- A mower has two bodies that roll against each other by 10° each way. This piece is fixed to the front one and turns in the rear one.
- Datum: the front body's rear face, on the roll axis; distances run backward.
- Front body: a 28.4 mm socket about 12 mm deep, and four M4 inserts at (±20, ±10) mm. The joint must be watertight.
- Rear body: two 30 mm polymer bushes, from 8 to 28 and 32 to 52 mm. Their bores close by 0.09 mm when pressed in and by 0.12 mm more at −20 °C. Their end flanges are 41 mm across.
- Between the bushes sits an O-ring of 29.5 × 2.5 mm, fitted beforehand.
- Two 6 mm cables pass through. Their plugs, up to 18 × 7 or 13 × 9 mm, follow one at a time. Slit nylon bushes, 22 mm outside and 19.5 mm inside, are then pressed into both ends of the bore and keep the cables off its edges.
- Loads: 12 N m of bending when the machine is held by its rear; 390 N of thrust backward.
- 4,000 a year; wet, outdoors.

The cables decide the bore: 22 mm passes an 18 × 7 mm plug beside the other cable. The journal is 29.75 mm, which leaves 0.04 mm of play when the bushes are tightest. At 12 N m it sees about 7 MPa, so the tube is sized by its fits.

It is turned from 303 stainless, which cuts well, and passivated. A 56 mm flange carries four countersunk screws. Cap heads 4 mm high would hit the bush flange, which stands 3 mm away. A 28 mm spigot with an O-ring groove seals the socket.

A 33.5 mm shoulder ends at 7.95 mm and takes the thrust. At the other end a groove for a 28 mm circlip holds the tube through a washer. The tip there is only 28 mm across, so the O-ring passes the groove without touching it, then climbs a 17° cone to the journal.

CAD program (build123d, mm):

```python
"""Pivot tube. z points backward from the face that bears on the chassis."""

from math import cos, radians, tan
from build123d import *

UP = (0, 0, 1)
FLANGE_T = 5
PIVOT_D, PIVOT_BORE, PIVOT_FLANGE_D, PIVOT_SPIGOT_D = 30, 22, 56, 28  # the largest plug passes the bore beside the other cable
PIVOT_POD_Y, CHASSIS_POD_Y = -63, -78
PIVOT_END_Y = -19
HOUSING_END_Y = -28
PIVOT_SCREWS = [(x, z) for x in (-20, 20) for z in (-10, 10)]


def moved_in(corners, inset):
    """The corners (u, v, radius) of an outline, anticlockwise and moved inward by inset."""
    corners = [(*c, 0)[:3] for c in corners]
    if sum(a[0] * b[1] - b[0] * a[1] for a, b in zip(corners, corners[1:] + corners[:1])) < 0:
        corners.reverse()
    spots, moved = [Vector(u, v) for u, v, _ in corners], []
    for k, (_, _, r) in enumerate(corners):
        come, go = (spots[k] - spots[k - 1]).normalized(), (spots[(k + 1) % len(spots)] - spots[k]).normalized()
        tip = spots[k] + Vector(UP).cross(come + go) * (inset / (1 + come.dot(go)))
        moved.append((tip.X, tip.Y, max(r - inset * (1 if come.cross(go).Z > 0 else -1), 0.4) if r else 0))
    return moved


def outline(corners, inset=0, w=0):
    """A closed wire at height w through corners (u, v, radius), moved inward by inset."""
    spots, bends = [Vector(u, v, w) for u, v, _ in moved_in(corners, 0)], []
    for k, (u, v, r) in enumerate(moved_in(corners, inset)):
        come, go = (spots[k] - spots[k - 1]).normalized(), (spots[(k + 1) % len(spots)] - spots[k]).normalized()
        tip, half = Vector(u, v, w), radians(come.get_angle(go)) / 2
        bends.append((tip - come * r * tan(half), tip + (go - come).normalized() * (r / cos(half) - r), tip + go * r * tan(half)) if r else (tip,))
    edges = []
    for bend, following in zip(bends, bends[1:] + bends[:1]):
        if len(bend) == 3:
            edges.append(Edge.make_three_point_arc(*bend))
        edges.append(Edge.make_line(bend[-1], following[0]))
    return Wire(edges)


def sketch(corners, on=Plane.XY, w=0, inset=0):
    return on * Face(outline(corners, inset, w))


def section(corners, inset=0):
    """Half a section (radius, z) to revolve about z."""
    return sketch(corners, Plane.XZ, inset=inset)


ORING_Z, ORING_GROOVE, ORING_DEPTH = -7, 2.7, 1.5  # for a cord of 2
PIVOT_L = PIVOT_END_Y - CHASSIS_POD_Y
BUSH_FLANGE = 2
CLIP_AT, CLIP_GROOVE, CLIP_ROOT_D = HOUSING_END_Y + BUSH_FLANGE + 2.1 - CHASSIS_POD_Y, 1.6, 26.6  # for circlip DIN 471 28 x 1.5


def groove(r, z, width=ORING_GROOVE, depth=ORING_DEPTH):
    """A groove in a shaft of radius r, from z upward."""
    return section([(r - depth, z), (r + 1, z), (r + 1, z + width), (r - depth, z + width)])


PIVOT_SHOULDER = PIVOT_POD_Y - FLANGE_T - BUSH_FLANGE - 0.05 - CHASSIS_POD_Y
PIVOT_SHOULDER_D, PIVOT_SPIGOT_L = 33.5, 11
SHAFT_PLAY = 0.25  # the bushes close by 0.09 when they are pressed in, and by 0.12 more at -20 C
PIVOT_TIP_D, PIVOT_TIP = 28, CLIP_AT - 2.3  # the tip is stepped down, so that the seal passes the circlip's groove without touching it
SEAL_LEAD_IN = 2.8  # from the tip to the journal at 17 degrees, to ISO 3601-2, edges polished

r, spigot, bore, shoulder = (PIVOT_D - SHAFT_PLAY) / 2, PIVOT_SPIGOT_D / 2, PIVOT_BORE / 2, PIVOT_SHOULDER_D / 2
tip = PIVOT_TIP_D / 2
with BuildPart() as tube:
    revolve(section([(bore, -PIVOT_SPIGOT_L), (spigot - 0.8, -PIVOT_SPIGOT_L), (spigot, 0.8 - PIVOT_SPIGOT_L), (spigot, 0),
                     (PIVOT_FLANGE_D / 2, 0), (PIVOT_FLANGE_D / 2, FLANGE_T),
                     (shoulder, FLANGE_T), (shoulder, PIVOT_SHOULDER), (r, PIVOT_SHOULDER), (r, PIVOT_TIP - SEAL_LEAD_IN), (tip, PIVOT_TIP),
                     (tip, PIVOT_L - 0.5), (tip - 0.5, PIVOT_L), (bore, PIVOT_L)]), Axis.Z)
    revolve(groove(spigot, ORING_Z), Axis.Z, mode=Mode.SUBTRACT)
    revolve(groove(tip, CLIP_AT, CLIP_GROOVE, tip - CLIP_ROOT_D / 2), Axis.Z, mode=Mode.SUBTRACT)
    with Locations(*((x, y, FLANGE_T) for x, y in PIVOT_SCREWS)):
        CounterSinkHole(2.25, 4.5, FLANGE_T + 1, 90)

result = tube.part
```
